Six springs push this part against a brake disc, and a ring magnet pulls it back. It moves 0.2 mm when new and 0.3 mm when worn.

Take z = 0 at the magnet's poles, sizes from the shaft axis. The inner pole spans radii 15 to 28.5 mm, the outer 41 to 51 mm. Up to 2.0 mWb passes between them through this part and should stay under 1.6 T. The springs, 790 N together, press at radius 22 mm. The disc's lining covers radii 29 to 40 mm, and up to 9 mm of length is free before it. A 27 mm hub turns in the middle. On a 92 mm circle stand three 10 mm posts, at 60°, 180° and 300°, which must take half of 25 N·m from this part. M5 screw heads, 8.5 mm across and 5 mm high, stand at 0°, 120° and 240°. Yearly: 1,500.

This part is both magnet and friction face, so it needs soft iron and flat, parallel sides. It is laser cut from S235 plate, ground on both faces, and nickel plated with 5 µm. The plating resists rust. The zinc on the poles keeps iron from touching iron, which would make the armature stick.

Thickness follows from the flux. All of it crosses the cylinder at radius 28.5 mm, where 7.6 mm gives 2π × 28.5 × 7.6 = 1,361 mm² and so 1.47 T. A 6 mm plate would reach 1.86 T and saturate.

The ring is 102 mm outside, to cover the outer pole. Its 30 mm bore clears the hub by 1.5 mm.

Six open slots, 10.4 mm wide, are cut in from the rim. Three slide on the posts with 0.4 mm of play and pass on the torque; three clear the screw heads. They end at radius 40.8 mm, outside the lining. Their mouths are rounded to R1.5.

CAD program (CadQuery, mm):

```python
"""Brake armature."""

import math
import cadquery as cq

BRAKE_D = 102
BRAKE_PCD = 92
BRAKE_BORE = 30
ARMATURE_T = 7.6
SPACER_D = 10

ARMATURE_SLOT = SPACER_D + 0.4


def on_rim(edge):
    center = edge.Center()
    return abs(math.hypot(center.x, center.y) - BRAKE_D / 2) < 0.01


# Three slots run on the spacers and take the torque; three clear the core's screws.
armature = (
    cq.Workplane("XY")
    .circle(BRAKE_D / 2)
    .extrude(ARMATURE_T)
    .polarArray(BRAKE_D / 2, 0, 360, 6)
    .slot2D(BRAKE_D - BRAKE_PCD + ARMATURE_SLOT, ARMATURE_SLOT)
    .cutThruAll()
)
armature = armature.edges("|Z").filter(on_rim).fillet(1.5)

bore = cq.Workplane("XY").circle(BRAKE_BORE / 2).extrude(ARMATURE_T)

result = armature.cut(bore)
```
